- Job: the flexible back of a glove over one knuckle. It bends each time an air actuator above it curls the finger.
- Used on three fingers of each glove: 90,000 a year.
- Datum: the middle of the rear seam, forward toward the fingertip.
- Rear neighbour: the hand's back panel, with an edge 20 mm wide.
- Front neighbour: the next finger cloth, 21 mm wide.
- Both seams lie under the middles of sewn feet. The feet are 18.5 mm apart and rest at 15° to each other; the joint moves from straight to 33°.
- Adjacent fingers' centrelines are at least 20.3 mm apart at the rear seam and 22.5 mm at the front one. Their cloths must not overlap.
- A tape sewn on top carries the 13 N pull.

Fingers spread as they leave the hand, so this cloth is a trapezium. It is 19 mm wide at the rear, where the next finger is 20.3 mm away, and 21 mm at the front, where there is room for 22.5 mm. That covers the knuckle and still leaves a gap that can be cut.

A front edge of 22.4 mm would cover more, and on paper it clears the next finger. But it would stand 0.7 mm past the 21 mm finger cloth on each side, where the butt seam has nothing to join, and the 0.1 mm left between fingers would be less than the cutting tolerance of neoprene. At 21 mm the front edge matches the next cloth and leaves 1.5 mm between fingers there.

A rear edge of 20 mm would match the back panel, but its gap of 0.3 mm would also be less than the cutting tolerance. At 19 mm this edge leaves 1.3 mm between fingers. The back panel's designer is asked to narrow the edge that it meets from 20 mm to 19 mm on these three fingers, which keeps the seam's two sides equal. Until then the panel stands 0.5 mm past this cloth on each side.

Its length is 18.2 mm. This is the path through the middle of the cloth when it rests at 15°, so both ends meet their neighbours under the middles of the feet.

The material is 2 mm knit-faced neoprene, which bends all along its free length and needs no hinge line. The tape takes the pull, so the seams can be plain butt seams. Four straight cuts suit a steel-rule die and nest closely on the sheet.

CAD program (CadQuery, mm):

```python
"""Knuckle back."""

import math
import cadquery as cq

SKIN = 2
KNUCKLE_WIDE = (19, 21)  # the rear edge, clear of the next finger, and the front edge, as wide as the finger cloth
KNUCKLE = (18.5, 15)
CLIP_LONG = 7


def bend_radius(span):
    pitch, curl = span
    return (pitch - CLIP_LONG) / 2 / math.tan(math.radians(curl / 2))


def link_cut(rear, front, span):
    """The back of a digit from one clip to the next.

    The cloth of a digit is in lengths, so that each has its hinge. They are butt-seamed under the clips' feet, and the stay tape carries the pull"""
    curl, outer = span[1], bend_radius(span)
    bend = math.radians(curl)
    length = bend * (outer - SKIN / 2)
    long = CLIP_LONG + length
    foot = CLIP_LONG / 2

    def half_width(along):
        return (rear + (front - rear) * along / long) / 2

    def flat(start):
        """The flat cloth under half a clip, with its outer face at z = 0."""
        a, b = half_width(start), half_width(start + foot)
        return cq.Workplane("XY").polyline([(-a, 0), (a, 0), (b, foot), (-b, foot)]).close().extrude(-SKIN)

    # The bend, about the x axis: its outer face is cut from a cylinder and thickened inward
    right = [(half_width(foot + length * k / 8), outer * math.sin(bend * (k / 8 - 0.5))) for k in range(9)]
    left = [(-x, y) for x, y in reversed(right)]
    window = (
        cq.Workplane("XY")
        .moveTo(*right[0])
        .spline(right[1:], includeCurrent=True)
        .lineTo(*left[0])
        .spline(left[1:], includeCurrent=True)
        .close()
        .extrude(2 * outer)
    )
    skin = cq.Workplane("YZ").circle(outer).extrude(front, both=True).intersect(window).faces("%CYLINDER").val()
    curved = (
        cq.Workplane(obj=skin.thicken(-SKIN))
        .rotate((0, 0, 0), (1, 0, 0), -curl / 2)
        .translate((0, foot, -outer))
    )

    beyond = (
        flat(foot + length)
        .translate((0, 0, outer))
        .rotate((0, 0, 0), (1, 0, 0), -curl)
        .translate((0, foot, -outer))
    )
    return flat(0).union(curved, tol=1e-3).union(beyond, tol=1e-3)


result = link_cut(*KNUCKLE_WIDE, KNUCKLE)
```
